The cameras of an underwater vehicle look out through a clear cover at each end of the hull. 60 covers are needed a year, with no budget for moulds. Heights are from the flange face that the cover stands on.

- The bow camera pans ±60° and tilts ±70° about a point at height 4. Its lens sweeps a radius of 41.5 mm, and the picture must not change as it turns.
- Inside the cover's foot stands a neck of 90.7 mm diameter and 5 mm height. It holds an 87 × 2 O-ring at height 2.4, in a groove of 87.8 mm root diameter.
- A metal ring holds the cover down. Its recess is 104.4 mm across and 3.65 deep, and its opening 100.7.
- Sea water at 1.5 MPa outside, air inside.
- Height at most 80 mm.

Only a sphere centred on the camera's turning point looks the same from every angle, so the centre lies at height 4. The inside radius is 45.5 mm, which clears the lens by 4 mm. With 50 mm outside, the wall is 4.5 mm and carries 1.5 × 50² / (50² − 45.5²) = 8.7 MPa, low for acrylic.

A short cylinder continues the sphere down to the flange. Its 91 mm bore squeezes the O-ring by 20 %, and the mouth opens to 92 so that the ring slips in uncut. A lip of 104 mm and 3.5 mm thickness goes under the metal ring with 0.15 mm of play. Screw holes in the acrylic would start cracks, so it has none. The lip also widens the foot, which presses on the flange with about 7 MPa.

I turn it from cast rod, finish the crown inside with a ball mill, and polish it. Then I anneal it at about 80 °C and let it cool slowly, as the stresses left by cutting would craze it.

CAD program (CadQuery, mm):

```python
"""Dome. The origin is the sphere's centre, 4 above the flange face."""

import math

import cadquery as cq

EDGE = 0.3  # broken edges and lead-ins
SEAT_T = 5
DOME_D = 100
DOME_Z = 9
DOME_BORE = 91
DOME_LIP_D = 104
DOME_LIP_T = 3.5
DOME_FOOT = SEAT_T - DOME_Z

outer_r = DOME_D / 2
inner_r = DOME_BORE / 2
lip_r = DOME_LIP_D / 2
lip_top = DOME_FOOT + DOME_LIP_T
diagonal = math.sqrt(0.5)

result = (
    cq.Workplane("XZ")
    .moveTo(inner_r + 0.5, DOME_FOOT)
    # lip
    .lineTo(lip_r - EDGE, DOME_FOOT)
    .lineTo(lip_r, DOME_FOOT + EDGE)
    .lineTo(lip_r, lip_top - EDGE)
    .lineTo(lip_r - EDGE, lip_top)
    .lineTo(outer_r + EDGE, lip_top)
    .lineTo(outer_r, lip_top + EDGE)
    .lineTo(outer_r, 0)
    # dome wall
    .threePointArc((outer_r * diagonal, outer_r * diagonal), (0, outer_r))
    .lineTo(0, inner_r)
    .threePointArc((inner_r * diagonal, inner_r * diagonal), (inner_r, 0))
    # mouth
    .lineTo(inner_r, DOME_FOOT + 1.2)
    .close()
    .revolve(360, (0, 0), (0, 1))
)
```
